- Keeps one propeller of a 54 g toy quadcopter off flat walls at 0.5 m/s (7 mJ).
- Datum: rotor axis, floor z = 0, x outward along the arm.
- Propeller: 34 mm radius; tips sweep z 30 to 33.5, and nothing may come within 5 mm below them. Walls arrive at 45° to x, from either side.
- Mounting: flat cup underside at z 13, radius 6.3, with a 1.1 pilot hole at x 4.1, 4 deep, for a 1.4 x 5 tapping screw with a 2.7 head.
- Motor tube: axis x −5.4, radius 5.6 at z 9.5 and 5.8 at z 13. Its window toward the rotor is 3.7 wide.
- Shaft head: 2.6 across, underside z 11.8; a bush flange, 3 across, lies above it. Fitting a propeller can push the head down with up to 60 N, which the guard must back without touching it in flight.
- A lamp runs out along x to 12.2, lowest at z 15.3.
- Stay within 50 of the axis. 400,000 a year, no sliding cores.

The rail must give without reaching the blade. At 43 mm radius and 2 mm wide, its inner face is 8 mm from the tips. The knobs at its ends, which a flat wall meets first, are 7 mm away. To absorb 7 mJ in that distance, a spring has to reach 2 N. I estimate a few newtons here, to be tested. PP bends and recovers where a stiffer plastic would crack.

The arc spans 96°, so it faces walls at 45° on both sides with 3° over. Domed knobs blunt its ends. Two struts, 3 mm high and 2 mm wide, narrowing to 1.6 at the rail, run low under the disc and rise only near the rail, over 7 mm below the tips.

At the root a fork fits round the motor tube with 0.1 to 0.2 mm of gap, and a tongue keys into the window. One screw then holds it without letting it turn. The tongue's top stops 0.3 mm below the shaft's head and backs it. A finger must support the guard meanwhile, or the push can pry at the screw. Tabs, struts and rail all clear a single stepped parting face, so the mould opens straight.

The model, in CadQuery:

```python
"""Guard."""

import math
import cadquery as cq

DRAFT = 1.5
CUP_FOOT = 13
TUBE_R = 5.95
VENT_HALF = 1.8
CENTRES = 5.4  # from the rotor axis in to the motor axis
HEAD_D = 2.6
HEAD_H = 0.6
FLANGE_D = 3.0
FLANGE_H = 0.3
END_FLOAT = 0.3
SHAFT_Z = CUP_FOOT - FLANGE_H - END_FLOAT
RAIL_R, RAIL_Z, RAIL_W, RAIL_H, RAIL_ARC, KNOB_R = 43, 30.8, 2.0, 2.5, 96, 2.0
STRUT_W, STRUT_H, STRUT_DRAFT, FORK_Z = 2.0, 3.0, 0.7, 9.5
STRUT_PLAN = [(2.5, 3.4), (25.2, 17.4), (39.7, 11.6)]
STRUT_RISE = [(0, FORK_Z + 0.2), (8, FORK_Z + 0.2), (30.8, 16.9), (40.6, 25.4)]  # radius and z of the underside
FORK = [(-1.2, 5.9), (1.6, 5.9), (7.0, 3.0)]
TAB_ANGLE, TAB_FOOT = 17.3, 24.8
GUARD_SCREW, GUARD_SEAT, BACKSTOP = 4.1, CUP_FOOT - 1.2, SHAFT_Z - HEAD_H - 0.3
CLEARANCE = 1.6
HEAD_ROOM = 3.1


def lean(degrees):
    return math.tan(math.radians(degrees))


def turned(profile, arc=360):
    """A body of revolution about Z, from (radius, z) points."""
    return cq.Workplane("XZ").polyline(profile).close().revolve(arc, (0, 0, 0), (0, 1, 0))


def pin(radius, z0, z1, draft):
    """A drafted pin or boss that has its radius at z0 and narrows toward z1; a negative draft widens it."""
    return turned([(0, z0), (radius, z0), (radius - lean(draft) * abs(z1 - z0), z1), (0, z1)])


def wedge(rows):
    """A drafted rib or block through rectangles (z, x from, x to, half width in y)."""
    sections = [
        cq.Workplane("XY", origin=((x0 + x1) / 2, 0, z)).rect(abs(x1 - x0), 2 * half).val()
        for z, x0, x1, half in rows
    ]
    return cq.Workplane(obj=cq.Solid.makeLoft(sections, True))


def strut_line(up, beyond):
    """The struts' rise, as points in radius and z that are lifted by up and run on by beyond."""
    points = [cq.Vector(r, z + up) for r, z in STRUT_RISE]
    points[-1] += (points[-1] - points[-2]).normalized() * beyond
    return points


def strut():
    start, bend, end = [cq.Vector(x, y) for x, y in STRUT_PLAN]
    before, after = (bend - start).normalized(), (end - bend).normalized()
    reach = 12 * math.tan(before.getAngle(after) / 2)  # from the bend to the ends of its 12 mm arc
    arc_0, arc_1 = bend - before * reach, bend + after * reach
    bar = (
        cq.Workplane("XY", origin=(0, 0, FORK_Z))
        .moveTo(start.x, start.y)
        .lineTo(arc_0.x, arc_0.y)
        .tangentArcPoint((arc_1.x, arc_1.y), relative=False)
        .lineTo(end.x, end.y)
        .offset2D(STRUT_W / 2)
        .extrude(RAIL_Z - FORK_Z, taper=STRUT_DRAFT)
    )
    low, high = strut_line(0, 2), strut_line(STRUT_H, 2)
    rise = cq.Sketch().polygon(low + high[::-1] + low[:1]).vertices("not (<X or >X)").fillet(8)
    return bar.intersect(cq.Workplane("XZ").placeSketch(rise).revolve(90, (0, 0, 0), (0, 1, 0)))


def guard_screw_hole():
    seat, foot = GUARD_SEAT, FORK_Z
    return turned([(0, foot), (HEAD_ROOM / 2, foot), (HEAD_ROOM / 2 - 0.05, seat), (CLEARANCE / 2, seat), (CLEARANCE / 2, CUP_FOOT), (0, CUP_FOOT)]).translate((GUARD_SCREW, 0, 0))


tab_r, tab_z = STRUT_RISE[-1]
tab_face = (
    cq.Sketch()
    .polygon([(-5.2, RAIL_Z + 0.4), (-3.1, RAIL_Z - 0.6), (-2.1, tab_z + 0.8), (0.6, TAB_FOOT - 0.4), (2.0, TAB_FOOT - 0.4), (2.6, RAIL_Z - 0.6), (4.7, RAIL_Z + 0.4), (-5.2, RAIL_Z + 0.4)])
    .vertices("not >Y")
    .fillet(1)
)
tab = (
    turned([(tab_r + 0.05, TAB_FOOT), (tab_r + 1.1, TAB_FOOT), (tab_r + 1.6, tab_z), (RAIL_R + 0.5, RAIL_Z + 0.3), (RAIL_R, RAIL_Z + 0.3), (RAIL_R - RAIL_W / 2 - 0.2, RAIL_Z), (tab_r, tab_z)], 20)
    .rotate((0, 0, 0), (0, 0, 1), -10)
    .intersect(cq.Workplane("YZ").placeSketch(tab_face).extrude(RAIL_R + 2))
    .rotate((0, 0, 0), (0, 0, 1), TAB_ANGLE)
)
side = tab.union(strut())
side = side.union(side.mirror("XZ"))

knob = pin(KNOB_R, RAIL_Z, RAIL_Z + 3.2, DRAFT).edges(">Z").fillet(KNOB_R - 0.2).translate((RAIL_R, 0, 0))

rail = (
    cq.Sketch()
    .push([(RAIL_R, RAIL_Z + RAIL_H / 2)])
    .trapezoid(RAIL_W, RAIL_H, 90 - DRAFT)
    .reset()
    .vertices(">Y")
    .fillet(0.7)
)
guard = (
    cq.Workplane("XZ")
    .placeSketch(rail)
    .revolve(RAIL_ARC, (0, 0, 0), (0, 1, 0))
    .rotate((0, 0, 0), (0, 0, 1), -RAIL_ARC / 2)
)
for angle in (-RAIL_ARC / 2, RAIL_ARC / 2):
    guard = guard.union(knob.rotate((0, 0, 0), (0, 0, 1), angle))
guard = guard.union(side)

# the fork lies under the cup and round the tube
fork = (
    cq.Sketch()
    .polygon([(x, -y) for x, y in FORK] + FORK[::-1] + [(FORK[0][0], -FORK[0][1])])
    .push([(-CENTRES, 0)])
    .circle(TUBE_R - 0.15, mode="s")
    .reset()
)
guard = guard.union(cq.Workplane("XY", origin=(0, 0, FORK_Z)).placeSketch(fork).extrude(CUP_FOOT - FORK_Z, taper=DRAFT))
guard = guard.union(wedge([(FORK_Z, -HEAD_D / 2, 1, VENT_HALF - 0.15), (BACKSTOP, 0.05 - HEAD_D / 2, 1, VENT_HALF - 0.2)]))  # a tongue keys into the foot's window and backs the shaft's head
guard = guard.cut(pin(FLANGE_D / 2 + 0.35, BACKSTOP, CUP_FOOT, -DRAFT))
guard = guard.cut(guard_screw_hole())

result = guard
```
